- One of four landing legs of a 136 g quadcopter; a broken one should be replaceable with a screwdriver.
- Datum: the craft's centre on the floor. u runs out along the diagonal arm, z up.
- Socket in the body, open downward at z 60: D-shaped, 8.6 mm wide, from u 34.8 to 50.7, 5 mm deep, tapering 1.5° a side. The face round it reaches u 52.8 and is 11.2 mm wide.
- Above the socket, at u 38.5, a 1.3 mm blind hole runs from z 65 to 70.5. A driver can only come straight up from below.
- The foot stands on the floor, its centre at u 78 or more for a steady stance.
- Load: 7 N upward at any point of the foot, plus scuffs and twisting.
- Used dry, 0 to 40 °C, on floors and grass.
- 1,200,000 a year.

The foot must stand well outside the socket, so the leg slants: from u 34.8 to 52.5 at the top to a foot at u 79.6 to 90.8. The foot is 13.6 mm wide, so that it doesn't sink into grass.

A solid leg would be heavy and would sink in the mould. I make it an ABS channel with 1.2 mm walls, open on the inner side. An open channel twists easily, so seven ribs, 0.95 mm thick, zigzag across it. The mould opens square to the slant, which lets the channel and its ribs draw without slides. The screw's hole draws too: the pull rises at 30° from the level, and the ramp on which cavity and core meet in the hole rises at 28°, so they part freely. On a ramp at 32° they would foul each other by nearly 0.1 mm.

A tapered plug, 4.8 mm high, stands in the socket, and the leg's shoulder bears on the face round it. The socket is 5 mm deep, so 0.2 mm stays free above the plug. A 5 mm plug that comes out slightly tall would meet the socket's roof first, and the screw's pull would rise to 7 x 40.3 / 12 = 23.5 N. With 7 N at the foot's outer edge, the leg pivots on that shoulder and pulls the screw with 7 x 38.3 / 14 = 19 N. The plug's roof is 2 mm thick under the screw head, and with the gap above it a 1.7 x 7 mm screw has 7 - 2 - 0.2 = 4.8 mm in the body. The driver reaches it through the open side. A shallow groove on each side of a raised spine marks the outer face.

The model, in FreeCAD:

```python
"""Leg."""

import math
import FreeCAD as App
import Part
from FreeCAD import Vector

DRAFT = 1
LEG = [(0, 6.8, 79.6, 90.8, 2.6), (1.2, 6.7, 79.4, 90.5, 2.6), (3, 4.4, 79.3, 87.3, 2.5), (6, 3.6, 78.7, 85.5, 2.4), (14, 3.6, 76.1, 83, 2.4),
       (25, 3.8, 71.1, 78.7, 2.4), (35, 4.1, 64.5, 73.3, 2.4), (41, 4.4, 58.3, 69.2, 2.5), (45, 4.6, 51.5, 66.2, 2.6), (48, 4.8, 44.5, 63.8, 2.7),
       (52, 5, 38.5, 60.5, 2.8), (56, 5.2, 35.4, 56.6, 2.9), (60, 5.3, 34.8, 52.5, 3)]
LEG_WALL, LEG_LEAN, LEG_FULL, LEG_TOP = 1.2, 3, LEG[-1][4], LEG[-1][0]
LEG_SPIGOT, LEG_SCREW_U = (4.2, 34.9, 50.6, 4.8), 38.5  # half width, inner u, outer u, height: 0.2 less than the socket's depth, so that the shoulder bears
LEG_ROOF = 2
LEG_LEDGE = 1.8
LEG_PULL = 60
LEG_CLEAR_D = 1.9
LEG_RIBS = [(24, 3, 74.6), (18, -3.1, 74.6), (12, 3.2, 74.6), (6, -3.4, 74.4), (0, 3.7, 73.4), (-7, -4, 71.2), (-14, 4.3, 69.5), (-22, -4.6, 69.5)]
LEG_GROOVE = (7, 55, 0.9)  # from, to, share of the width
GROOVE_ENDS, GROOVE_DEPTH, LEG_SPINE = (4, 14), 0.3, 2.4


def lean(height, degrees=DRAFT):
    return abs(height) * math.tan(math.radians(degrees))


def about(middle, width):
    return middle - width / 2, middle + width / 2


def between(table, x):
    """The value at x of a table of (x, value) rows."""
    k = min(max(sum(row[0] <= x for row in table), 1), len(table) - 1)
    (x0, y0), (x1, y1) = table[k - 1], table[k]
    return y0 + (y1 - y0) * (x - x0) / (x1 - x0)


def even(rows, count):
    """Rows at even steps, on curves that pass through the given ones and never overshoot them."""
    steps = [math.hypot(b[0] - a[0], max(abs(v - u) for u, v in zip(a[1:], b[1:]))) for a, b in zip(rows, rows[1:])]
    rates = [[(v - u) / h for u, v in zip(a, b)] for a, b, h in zip(rows, rows[1:], steps)]
    slopes = [rates[0], *([2 * p * q / (p + q) if p * q > 0 else 0 for p, q in zip(a, b)] for a, b in zip(rates, rates[1:])), rates[-1]]
    out = []
    for i in range(count):
        s, k = i * sum(steps) / (count - 1), 0
        while k < len(steps) - 1 and s > steps[k]:
            s, k = s - steps[k], k + 1
        t, h = s / steps[k], steps[k]
        out.append([(1 + 2 * t) * (1 - t) ** 2 * a + t * (1 - t) ** 2 * h * p + t * t * (3 - 2 * t) * b + t * t * (t - 1) * h * q
                    for a, b, p, q in zip(rows[k], rows[k + 1], slopes[k], slopes[k + 1])])
    return out


def arch(z, half, flat, crown, n, draft):
    """Half an oval at height z, along X from the level flat to the level crown. n: 2 an ellipse, 3 full. Its sides lean in by the draft."""
    high = crown - flat
    inward = min(lean(high, draft), 0.6 * half)
    turns = [k * math.pi / 200 for k in range(201)]
    rise = [abs(math.sin(t)) ** (2 / n) if 0 < k < 200 else 0 for k, t in enumerate(turns)]
    fine = [Vector(flat + high * r, -(half - inward * r) * math.copysign(abs(math.cos(t)) ** (2 / n), math.cos(t)), z) for t, r in zip(turns, rise)]
    run = [0]
    for a, b in zip(fine, fine[1:]):
        run.append(run[-1] + (b - a).Length)
    points = [fine[0]]
    for k in range(1, 12):
        s = run[-1] * k / 12
        i = sum(r <= s for r in run) - 1
        points.append(fine[i] + (fine[i + 1] - fine[i]) * ((s - run[i]) / (run[i + 1] - run[i])))
    points.append(fine[-1])
    first, last = [Vector(way * high, inward, 0).normalize() * (run[-1] / 12) for way in (1, -1)]

    # poles of the cubic spline through the points with these end tangents, by relaxation
    poles = [points[0], points[0] + first * (1 / 3), *points[1:-1], points[-1] - last * (1 / 3), points[-1]]
    for _ in range(40):
        for k in range(1, 12):
            before, after = 1.5 if k == 1 else 1, 1.5 if k == 11 else 1
            poles[k + 1] = (points[k] * 6 - poles[k] * before - poles[k + 2] * after) * (1 / (6 - before - after))
    curve = Part.BSplineCurve()
    curve.buildFromPolesMultsKnots(poles, [4] + [1] * 11 + [4], [float(k) for k in range(13)], False, 3)
    return curve


def dee(*sizes):
    side = arch(*sizes)
    return Part.Wire([side.toShape(), Part.LineSegment(side.EndPoint, side.StartPoint).toShape()])


def smooth_loft(sections):
    return Part.makeLoft(sections, True, False, False, 8)


def leg_spigot():
    """The tapered plug on the leg's top."""
    half, inner, outer, high = LEG_SPIGOT
    more = [(LEG_TOP + h, -lean(h, 1.5)) for h in (0, high)]
    return Part.makeLoft([dee(z, half + m, inner - m, outer + m, LEG_FULL, LEG_LEAN) for z, m in more], True, True)


def leg_body(depth=0):
    rows = []
    for k, (z, half, inner, outer, n) in enumerate(LEG):
        if depth:
            below, above = LEG[max(k - 1, 3)], LEG[min(max(k, 3) + 1, len(LEG) - 1)]
            half, outer = (half, outer) if k > 2 else (LEG[3][1], LEG[3][3] + 0.3 * (LEG[3][0] - z))
            half, inner, outer = half - depth + 0.05, inner - 1, outer - depth * math.hypot(1, (above[3] - below[3]) / (above[0] - below[0]))
        rows.append((z - 0.5 * (k == 0 and depth > 0), half, inner, outer, n))
    return smooth_loft([dee(*row, LEG_LEAN) for row in even(rows, 44)])


def leg_groove():
    """The long recess in the leg's outer face, round a raised spine."""
    low, high, share = LEG_GROOVE
    rows, sections = even(LEG, 80), []
    for k in range(25):
        z = (low + high) / 2 - (high - low) / 2 * math.cos(math.radians(10 + 160 * k / 24))
        half, inner, outer, n = (between([(row[0], row[i]) for row in rows], z) for i in range(1, 5))
        across = share * math.sqrt(1 - max(1 - (z - low) / GROOVE_ENDS[0], 1 - (high - z) / GROOVE_ENDS[1], 0) ** 2)
        u, v = inner + (outer - inner) * (1 - across ** n) ** (1 / n), across * (half - lean(outer - inner, LEG_LEAN))
        side = [(u - 0.9, v * 0.7), (u + 1.5, v * 1.5), (outer + 2, v * 1.5)]
        corners = [Vector(x, y, z) for x, y in side] + [Vector(x, -y, z) for x, y in side[::-1]]
        sections.append(Part.makePolygon(corners + corners[:1]))
    groove = smooth_loft(sections).cut(leg_body(GROOVE_DEPTH))

    x, r = LEG[-1][2], LEG_SPINE / 2
    bottom, top = about((low + high) / 2, high - low - 5)
    spine = Part.Wire([
        Part.LineSegment(Vector(x, r, bottom + r), Vector(x, r, top - r)).toShape(),
        Part.Arc(Vector(x, r, top - r), Vector(x, 0, top), Vector(x, -r, top - r)).toShape(),
        Part.LineSegment(Vector(x, -r, top - r), Vector(x, -r, bottom + r)).toShape(),
        Part.Arc(Vector(x, -r, bottom + r), Vector(x, 0, bottom), Vector(x, r, bottom + r)).toShape(),
    ])
    return groove.cut(Part.Face(spine).extrude(Vector(60, 0, 0)))


def leg_form():
    return leg_body().cut(leg_groove()).fuse(leg_spigot())


def leg_room():
    """The channel on the leg's inner side with its zigzag of ribs against twisting."""
    half, inner, outer, high = LEG_SPIGOT
    pull = App.Placement(Vector(0, 0, 0), App.Rotation(Vector(0, 1, 0), LEG_PULL))
    ribs = []
    for (x0, y0, level), (x1, y1, _) in zip(LEG_RIBS, LEG_RIBS[1:]):
        length, turn = math.hypot(x1 - x0, y1 - y0), math.degrees(math.atan2(y1 - y0, x1 - x0))
        sections = []
        for h in (0, 12):
            a, b = length / 2 + lean(h, 0.6), 0.95 / 2 + lean(h, 0.6)
            sections.append(Part.makePolygon([Vector(-a, -b, h), Vector(a, -b, h), Vector(a, b, h), Vector(-a, b, h), Vector(-a, -b, h)]))
        place = pull * App.Placement(Vector((x0 + x1) / 2, (y0 + y1) / 2, level), App.Rotation(Vector(0, 0, 1), turn))
        ribs.append(Part.makeLoft(sections, True, True).transformed(place.toMatrix()))
    ribs = ribs[0].multiFuse(ribs[1:]).removeSplitter()

    room = leg_body(LEG_WALL).cut(Part.makeBox(100, 40, 10, Vector(0, -20, LEG_TOP - LEG_LEDGE)))
    mouth = Part.Face(dee(LEG_TOP - LEG_LEDGE - 0.5, half - LEG_WALL + 0.1, inner - 3, outer - 1.5, LEG_FULL, LEG_LEAN))
    room = room.fuse(mouth.extrude(Vector(0, 0, high + LEG_LEDGE + 0.5 - LEG_ROOF)))
    return room.cut(ribs)


def leg_hole():
    """The screw's square hole in the spigot's roof, with a ramp 2 degrees flatter than the pull."""
    top, (near, far) = LEG_TOP + LEG_SPIGOT[3], about(LEG_SCREW_U, LEG_CLEAR_D)
    corners = [(far, top), (near, top), (near, top - lean(LEG_CLEAR_D, 88 - LEG_PULL)),
               (far - lean(LEG_ROOF, LEG_PULL + 2), top - LEG_ROOF), (far, top - LEG_ROOF), (far, top)]
    profile = Part.makePolygon([Vector(x, -LEG_CLEAR_D / 2, z) for x, z in corners])
    return Part.Face(profile).extrude(Vector(0, LEG_CLEAR_D, 0))


leg = leg_form().cut([*leg_room().Solids, leg_hole()])

result = leg
Part.show(result)
```
